- The stiff inside of a wrench's hand grip. A soft skin covers most of it. 50,000 a year.
- Datum: the grip's front face, measured rearward.
- Steel tube: 12.5 mm outside, entering 55.5 mm. Its last 20 mm are knurled, 12.2 mm across. It must be held against pull and twist.
- An 8.9 mm shaft comes out of the tube's end as the handle closes, and reaches 58 mm.
- Load: 410 N sideways at 38.5 mm.
- Skin: 1.5 mm thick, flush with the bare parts; it must not peel at its edges.
- A bare place for a seller's mark, 20 × 8 mm.
- The grip hangs on a 6 mm hook at its rear.
- Whole grip at most 95 mm long and 26 mm wide.
- Oil, damp and drops.

A light, oil-resistant moulding suits this: polypropylene, with side cores for bore and hollows.

The bore is 0.1 mm under the tube on both diameters, 12.4 and then 12.1 mm, so the core presses on and the knurl bites. It is sized after moulding, since shrinkage alone would not hold that fit. Beyond the tube an 11 mm blind end runs to 59.5 mm, 1.5 mm past the shaft's tail.

With the skin on, the grip is 75 mm long, 23 mm wide and 19.4 mm thick, with a domed butt. The oval section tells the hand which way the tool lies. The skin's bed is 1.5 mm deep and ends at steps that shield its edges. A 34 × 11.4 mm oval on each face stays bare for the mark.

The hanging hole is egg-shaped, 7.5 mm wide, and flares outward as draft. Two hollows beside it, open at the butt, keep the thick end from sinking.

The model, in FreeCAD:

```python
"""Grip core."""

import math

import FreeCAD as App
import Part
from FreeCAD import Vector

TAIL_X = -131.5
STROKE = 40
COLLAR_X = -80.5
COLLAR_TRAVEL = 3.5
CAP_WALL = 1
TUBE_D = 12.5
TUBE_X = COLLAR_X - CAP_WALL - COLLAR_TRAVEL
TUBE_L, KNURL_D, KNURL_L = 84, 12.2, 20  # the knurled end bites into the grip
GRIP_X, GRIP_L, BUTT_R, SKIN_T = -113.5, 75, 40, 1.5
GRIP_ROWS = [(0, 8.3, 8.3), (-22, 10.6, 9.3), (-44, 11.5, 9.7), (-60, 11.2, 9.3), (-GRIP_L - 1, 10.2, 8.3)]
GRIP_BORE, KNURL_BORE, GRIP_SEAT = TUBE_D - 0.1, KNURL_D - 0.1, GRIP_X - TUBE_X + TUBE_L  # press fit on the tube
GRIP_STEP = GRIP_SEAT - KNURL_L + 0.5
FLOOR_D, GRIP_DEPTH = 11, GRIP_X - TAIL_X + STROKE + 1.5  # room for the shaft's tail when closed
EYE_X, EYE_D, EYE_TIP_D, EYE_L, EYE_DRAFT = -66.7, 7.5, 5, 2.2, 0.4  # the hanging hole is egg-shaped, narrow end forward
HOLLOW_Y, HOLLOW_W, HOLLOW_H = 6.4, 2.2, 7
BADGE_X, BADGE_A, BADGE_B = -38.5, 17, 5.7
FRONT_EDGE = [(-16.7, 0), (-15.8, 2.7), (-13, 4.5), (-9.5, 5.9), (-6.5, 7.8), (-4.8, 10)]
REAR_EDGE = [(-60, 0), (-61.2, 4.2), (-64.3, 7), (-67.2, 9.5), (-68.8, 12)]


def polar(r, angle):
    return r * math.cos(math.radians(angle)), r * math.sin(math.radians(angle))


def teardrop(origin, r, tip_r, length):
    """An egg-shaped outline: its round end at the origin, its narrow end toward +x."""
    angle = 90 - math.degrees(math.asin((r - tip_r) / length))
    x, y = polar(r, angle)
    tip_x, tip_y = polar(tip_r, angle)
    a, b = origin + Vector(x, y, 0), origin + Vector(x, -y, 0)
    c, d = origin + Vector(length + tip_x, -tip_y, 0), origin + Vector(length + tip_x, tip_y, 0)
    return Part.Wire([
        Part.Arc(a, origin + Vector(-r, 0, 0), b).toShape(),
        Part.LineSegment(b, c).toShape(),
        Part.Arc(c, origin + Vector(length + tip_r, 0, 0), d).toShape(),
        Part.LineSegment(d, a).toShape(),
    ])


def grip_form(less=0):
    rows = [
        Part.Wire(Part.Ellipse(Vector(x, wide - less, 0), Vector(x, 0, thick - less), Vector(x, 0, 0)).toShape())
        for x, wide, thick in GRIP_ROWS
    ]
    return Part.makeLoft(rows, True, False, False, 8)


def grip_outside():
    """Core and skin as one, with the domed butt."""
    butt = Part.makeSphere(BUTT_R, Vector(BUTT_R - GRIP_L, 0, 0))
    grip = grip_form().common(butt)
    end_rims = [edge for edge in grip.Edges if edge.BoundBox.XLength < 5]
    return grip.makeFillet(0.8, end_rims)


def skin_room():
    """What the skin takes from the grip: all but the two ends, the oval and the core beneath."""
    outlines = []
    for z, draft in ((-12, 0.35), (0, 0), (12, 0.35)):
        front, rear = (
            [Vector(x + shift, -y, z) for x, y in edge[:0:-1]] + [Vector(x + shift, y, z) for x, y in edge]
            for edge, shift in ((FRONT_EDGE, draft), (REAR_EDGE, -draft))
        )
        front_curve = Part.BSplineCurve()
        front_curve.interpolate(front)
        rear_curve = Part.BSplineCurve()
        rear_curve.interpolate(rear[::-1])
        outlines.append(Part.Wire([
            front_curve.toShape(),
            *Part.makePolygon([front[-1], Vector(BADGE_X, 15, z), rear[-1]]).Edges,
            rear_curve.toShape(),
            *Part.makePolygon([rear[0], Vector(BADGE_X, -15, z), front[0]]).Edges,
        ]))
    oval = Part.Wire(Part.Ellipse(Vector(BADGE_X, 0, -15), BADGE_A, BADGE_B).toShape())
    badge = Part.Face(oval).extrude(Vector(0, 0, 30))
    return Part.makeLoft(outlines, True, True).cut(badge).cut(grip_form(SKIN_T))


def slot(x, y, r):
    """A slot outline across the grip, upright, with ends of radius r."""
    h = (HOLLOW_H - HOLLOW_W) / 2
    a, b = Vector(x, y - r, h), Vector(x, y + r, h)
    c, d = Vector(x, y + r, -h), Vector(x, y - r, -h)
    return Part.Wire([
        Part.Arc(a, Vector(x, y, h + r), b).toShape(),
        Part.LineSegment(b, c).toShape(),
        Part.Arc(c, Vector(x, y, -h - r), d).toShape(),
        Part.LineSegment(d, a).toShape(),
    ])


def butt_pockets():
    """Two hollows in the butt that keep its walls even."""
    x, r, length = EYE_X + 3, HOLLOW_W / 2, 30
    end_r = r + length * math.tan(math.radians(1))
    return [
        Part.makeLoft([slot(x, y, r), slot(x - length, y, end_r)], True, True)
        for y in (HOLLOW_Y, -HOLLOW_Y)
    ]


hollow = True

eye = Part.makeLoft(
    [
        teardrop(Vector(EYE_X, 0, z), EYE_D / 2 + flare, EYE_TIP_D / 2 + flare, EYE_L)
        for z, flare in ((-10, EYE_DRAFT), (0, 0), (10, EYE_DRAFT))
    ],
    True,
    True,
)
eye_rims = [
    App.BoundBox(EYE_X - 6, -6, 7, EYE_X + 6, 6, 12),
    App.BoundBox(EYE_X - 6, -6, -12, EYE_X + 6, 6, -7),
]

core = grip_outside().cut(skin_room()).cut(eye)
core = core.makeFillet(0.6, [edge for edge in core.Edges if any(box.isInside(edge.BoundBox) for box in eye_rims)])
if hollow:
    profile = [
        (0, 0), (0, GRIP_BORE / 2), (-GRIP_STEP, GRIP_BORE / 2), (-GRIP_STEP - 0.1, KNURL_BORE / 2), (-GRIP_SEAT, KNURL_BORE / 2),
        (-GRIP_SEAT - 0.3, FLOOR_D / 2), (-GRIP_DEPTH, FLOOR_D / 2), (-GRIP_DEPTH, 0), (0, 0),
    ]
    bore = Part.Face(Part.makePolygon([Vector(x, y, 0) for x, y in profile])).revolve(Vector(0, 0, 0), Vector(1, 0, 0), 360)
    for pocket in butt_pockets():
        core = core.cut(pocket)
    core = core.cut(bore)

result = core
Part.show(result)
```
